We need the plate that carries the payload on a six-legged motion platform. Three joint blocks, 120° apart, bolt under it. Measure from the plate's centre, outward along each block's middle line:
- Block: outer face at 635 mm, 190 mm deep, 300 mm wide.
- Four M8 screws come up from the block at 465 and 615 mm, ±120 mm to the side, and stand 11 mm above its face.
- Two 10 mm m6 dowels at 540 mm, ±110 mm. They are loose enough in the block to lift out, so the plate must keep them.
- Four M10 payload screws at 541 and 625 mm, ±35.5 mm, pass through to threads in the block.

The payload is 1,000 kg and bears over the blocks. A block can push 11 kN sideways in the plate's plane, in the worst case on one dowel. Keep the plate under 40 kg. It works indoors. We build 100 a year.

The payload's weight goes straight through to the blocks, so the plate mainly ties the three together. A flat sheet does that, and 6061-T6 keeps it light: at 12 mm it weighs about 32 kg, where steel would weigh 92 kg.

The 12 mm also gives the M8 screws their full 11 mm of thread. On a 10 mm dowel gripped over about 10 mm, 11 kN gives 110 MPa of bearing stress, under half the alloy's yield.

The outline is a triangle with cut corners. Each corner's flat is 285 mm wide and lies 665 mm out, 30 mm beyond the block.

Laser cutting gives the outline without tooling. The holes are drilled in a jig: twelve for M8 threads, twelve of 11 mm for the payload screws, and six reamed to 9.98 mm, so that the dowels press in and stay when a block comes off. Anodising protects the surface.

The part in CadQuery (millimetres):

```python
"""Top plate."""

import math

import cadquery as cq

CLEAR = {3: 3.4, 4: 4.5, 5: 5.5, 6: 6.6, 8: 9, 10: 11, 16: 18}
PLATE_T = 12
TOP_REACH, TOP_FLAT = 665, 285
UPPER_ANGLES = (-90, 30, 150)
UPPER_REACH = 635
BLOCK_SCREWS = [(x, y) for x in (-20, -170) for y in (-120, 120)]
BLOCK_DOWELS = [(-95, -110), (-95, 110)]
BLOCK_DOWEL_D = 10
PLATE_DOWEL_D = BLOCK_DOWEL_D - 0.02  # the blocks' m6 dowels are pressed into the plates
CASTOR_X, CASTOR_BOLTS = -52, [(x, y) for x in (-42, 42) for y in (-35.5, 35.5)]
CORNER_BOLTS = [(CASTOR_X + x, y) for x, y in CASTOR_BOLTS]  # the payload screws; they share the hole pattern of the machine's castors


def turn(x, y, angle):
    a = math.radians(angle)
    return (x * math.cos(a) - y * math.sin(a), x * math.sin(a) + y * math.cos(a))


def on_plate(points):
    return [turn(UPPER_REACH + x, y, a) for a in UPPER_ANGLES for x, y in points]


def plate_corners(reach, flat, angles):
    return [turn(reach, s * flat / 2, a) for a in angles for s in (-1, 1)]


TOP_OUTLINE = plate_corners(TOP_REACH, TOP_FLAT, UPPER_ANGLES)

result = (
    cq.Workplane("XY")
    .polyline(TOP_OUTLINE)
    .close()
    .extrude(PLATE_T)
    .faces(">Z")
    .workplane(origin=(0, 0, 0))
    .pushPoints(on_plate(BLOCK_SCREWS))
    .hole(8)
    .pushPoints(on_plate(BLOCK_DOWELS))
    .hole(PLATE_DOWEL_D)
    .pushPoints(on_plate(CORNER_BOLTS))
    .hole(CLEAR[10])
)
```
